- The hip joint's centre in a 1 kg walking robot: it carries the leg and lets it roll and pitch about two axes that cross.
- Origin at the crossing; x is the pitch axis, y the roll axis, z up; mm.
- Pitch servo: case x -9.2 to 7.8, 8 thick, reaching 4.5 above the axis and 19 below, swinging ±30°. Its steel horn, 8 × 6.4 × 3.6 with 0.6 bevels, faces -x and ends at x = -13.1; it needs an M2 screw from outside.
- Opposite: a bush of 3.08 bore at x = 11.6 to 13.6.
- Trunk frame, of glass-filled nylon: two 3.08 bores along y, from 10.8 to 13.6 each way.
- Roll pinion: axis at x = -7.25, z = 13.13; 14 teeth, module 0.75, shift +0.3, face y = 7.0 to 10.5; its teeth thin by 0.6° a side toward y = 7.0. Ratio 26:14.
- Roll 10° one way and 20° the other.
- Loads: 0.78 N m roll, 0.45 N m pitch, 86 N at the teeth.
- 6,000 a year.

Both axes cross inside the servo, so the yoke has to be a ring round it. At ±30° the 8 mm case needs 4 / cos 30° + 4 × tan 30° = 6.9 mm each side at the ring's lower face, hence a window about 14 mm wide. Bars 3.5 mm thick then end just inside the frame.

Five teeth of a 26-tooth gear stand on one bar, with a shift of -0.3 to suit the pinion. Their contact stress reaches about 880 MPa at 86 N, which calls for hardened steel. So the whole yoke, with three 3 mm journals, is one piece of 420 stainless, metal injection moulded, then hardened and tempered right through. Teeth this small are hard to treat alone, and soft journals would wear in the frame's glass-filled nylon. Nothing can work loose between gear and journal.

The horn slides up a channel from below, together with its servo. Its screw then pulls the bevels together and removes the play. The web behind the horn is 1.0 mm thick, and the screw's hole is drilled there before hardening. Low collars, 0.2 mm high, keep the bars from rubbing on the frame.

The part in CadQuery (millimetres):

```python
"""Cross yoke."""

import math
import cadquery as cq

DRAFT = 0.6  # degrees, on the bars and the teeth
FIT = 0.1  # a side, round what lies in a pocket
LEAD_IN = 0.4  # at the mouths of pockets and bores
GAP = 0.3  # between links that move
SERVO_L = 23.5
SERVO_H = 17.0
SERVO_NOSE = 4.5
HORN_W = 6.4
HORN_T = 3.6
HORN_BEVEL = 0.6
HORN_OUT = GAP + HORN_T  # from the case top to the horn's face
PIN_D = 3.0
BUSH_L = 2.0
BUSH_LIP = 0.9
CASE_TOP = -9.2  # the pitch servo's output side, which faces -x
CASE_FOOT = CASE_TOP + SERVO_H
YOKE_H, YOKE_IN, YOKE_OUT, YOKE_WEB, YOKE_ARM = 8.0, 7.0, 10.5, 1.1, 2.3
THRUST_D = 5.0
THRUST_H = 0.2
ROLL_JOURNAL = 2.7
MODULE, PINION_TEETH, SECTOR_TEETH, TOOTH_SHIFT, ROOT_R, BACKLASH = 0.75, 14, 26, 0.3, 0.25, 0.08  # the pinion's teeth are shifted out, the sector's in
PINION_X = SERVO_NOSE - SERVO_L / 2
PINION_Z = math.sqrt((MODULE * (PINION_TEETH + SECTOR_TEETH) / 2) ** 2 - PINION_X ** 2)
BUSH_X = 10.7


def slope(degrees):
    return math.tan(math.radians(degrees))


def turned(x, z, degrees):
    c, s = math.cos(math.radians(degrees)), math.sin(math.radians(degrees))
    return x * c - z * s, x * s + z * c


def grown(points, by):
    """A closed counterclockwise run of points, each moved outward."""
    run = [cq.Vector(*p) for p in points]
    out = []
    for a, b, c in zip(run[-1:] + run[:-1], run, run[1:] + run[:1]):
        m, n = (cq.Vector(d.y, -d.x).normalized() for d in (b - a, c - b))
        p = b + (m + n) * (by / (1 + m.dot(n)))
        out.append((p.x, p.y))
    return out


def involute_sector(teeth, count, towards, shift):
    """Points of count neighbouring teeth, twelve to a tooth, centred on the direction towards (degrees from +x), counterclockwise."""
    pitch, alpha = MODULE * teeth / 2, math.radians(20)
    base, root, tip = pitch * math.cos(alpha), pitch + (shift - 1.25) * MODULE, pitch + (shift + 1) * MODULE

    def involute(r):
        a = math.acos(min(base / r, 1))
        return math.tan(a) - a

    def half(r):
        thickness = (math.pi + 4 * shift * math.tan(alpha)) * MODULE - BACKLASH
        return math.degrees(thickness / 4 / pitch + involute(pitch) - involute(r))

    radii, outline = [root, base, (base + pitch) / 2, pitch, (pitch + tip) / 2, tip], []
    for k in range(count):
        middle = towards + (k - (count - 1) / 2) * 360 / teeth
        outline += [turned(r, 0, middle - half(r)) for r in radii]
        outline += [turned(r, 0, middle + half(r)) for r in reversed(radii)]
    return outline


def gear_section(outline, count, y, grow):
    """The sector's outline at depth y, with its roots rounded."""
    points = grown(outline, grow)
    section = cq.Workplane("XZ", origin=(0, y, 0)).moveTo(*points[-1])
    for k in range(count):
        t = points[12 * k:12 * k + 12]
        section = (
            section.lineTo(*t[0])
            .lineTo(*t[1])
            .spline(t[2:6], includeCurrent=True)
            .lineTo(*t[6])
            .spline(t[7:11], includeCurrent=True)
            .lineTo(*t[11])
        )
    face = cq.Face.makeFromWires(section.lineTo(*points[-2]).close().val())
    roots = []
    for k in range(1, count):
        for x, z in points[12 * k - 1:12 * k + 1]:
            corner = cq.Vector(x, y, z)
            roots.append(min(face.Vertices(), key=lambda v: (v.Center() - corner).Length))
    return face.fillet2D(ROOT_R, roots).outerWire()


# The pitch axis is x, the roll axis y
x0, x1, half_h = CASE_TOP - HORN_OUT - YOKE_WEB, CASE_FOOT + GAP + YOKE_ARM, YOKE_H / 2

# Front half, with its thrust face and roll journal
corner_cut = (
    cq.Workplane("XY", origin=(0, 0, -6))
    .polyline([(x0 - 1, -4.3), (CASE_TOP - 1.5, -9), (CASE_TOP - 0.5, -11), (x0 - 1, -11)])
    .close()
    .extrude(11)
)
thrust = cq.Workplane("XZ", origin=(0, -YOKE_OUT, 0)).circle(THRUST_D / 2).extrude(THRUST_H)
roll_journal = (
    cq.Workplane("XZ", origin=(0, -YOKE_OUT, 0))
    .circle(PIN_D / 2)
    .extrude(THRUST_H + ROLL_JOURNAL)
    .edges("<Y")
    .chamfer(0.3)
)
yoke = (
    cq.Workplane("XZ", origin=((x0 + x1) / 2, 0, -0.5))
    .rect(x1 - x0, YOKE_H + 1)
    .extrude(YOKE_OUT, taper=DRAFT)
    .edges("not(<Y or >Y)")
    .fillet(0.8)
    .cut(corner_cut)
    .union(thrust)
    .union(roll_journal)
)
yoke = yoke.mirror("XZ", union=True)

# The gear sector stands on the back bar
count = 5
teeth = involute_sector(SECTOR_TEETH, count, math.degrees(math.atan2(PINION_Z, PINION_X)), -TOOTH_SHIFT)
outline = [*teeth, (teeth[-1][0], 3), (3.5, 3)]
wide, narrow = YOKE_IN - GAP, YOKE_OUT
grow = slope(DRAFT) * (narrow - wide) / 2
gear = cq.Solid.makeLoft(
    [gear_section(outline, count, wide, grow), gear_section(outline, count, narrow, -grow)], True
)
yoke = yoke.union(cq.Workplane(obj=gear))

# Pitch journal
pitch_journal = (
    cq.Workplane("YZ", origin=(x1 - 1, 0, 0))
    .circle(PIN_D / 2)
    .extrude(BUSH_X + BUSH_LIP + BUSH_L - (x1 - 1))
    .edges(">X")
    .chamfer(0.3)
)
yoke = yoke.union(pitch_journal)

# A yoke's flat underside, its window and the horn's channel. The horn slides in freely; its screw then draws its bevels onto the channel's, without play.
low, top = -half_h, 12
window_x0, window_x1 = CASE_TOP - GAP, CASE_FOOT + GAP
back, jaw, seat = CASE_TOP - HORN_OUT - FIT, HORN_W / 2 + FIT, HORN_BEVEL + 2 * FIT
underside = cq.Workplane("XY", origin=(3, 0, low)).rect(38, 30).extrude(-36)
window = (
    cq.Workplane("XY", origin=((window_x0 + window_x1) / 2, 0, low))
    .rect(window_x1 - window_x0 + 2 * 0.08, 2 * (YOKE_IN + 0.08))
    .extrude(top - low, taper=0.5)
    .edges("not(<Z or >Z)")
    .fillet(0.8)
)
channel = [
    (window_x0 + 1, jaw),
    (back + seat, jaw),
    (back, jaw - seat),
    (back, seat - jaw),
    (back + seat, -jaw),
    (window_x0 + 1, -jaw),
]
horn_channel = cq.Workplane("XY", origin=(0, 0, low)).polyline(channel).close().extrude(top - low)
channel_mouth = (
    cq.Workplane("XY", origin=(0, 0, low))
    .polyline(grown(channel, slope(30) * LEAD_IN))
    .close()
    .workplane(offset=LEAD_IN)
    .polyline(channel)
    .close()
    .loft(ruled=True)
)
yoke = yoke.cut(underside).cut(window).cut(horn_channel).cut(channel_mouth)

horn_screw = cq.Workplane("YZ").circle(2.2 / 2).extrude(-16)
result = yoke.cut(horn_screw)
```
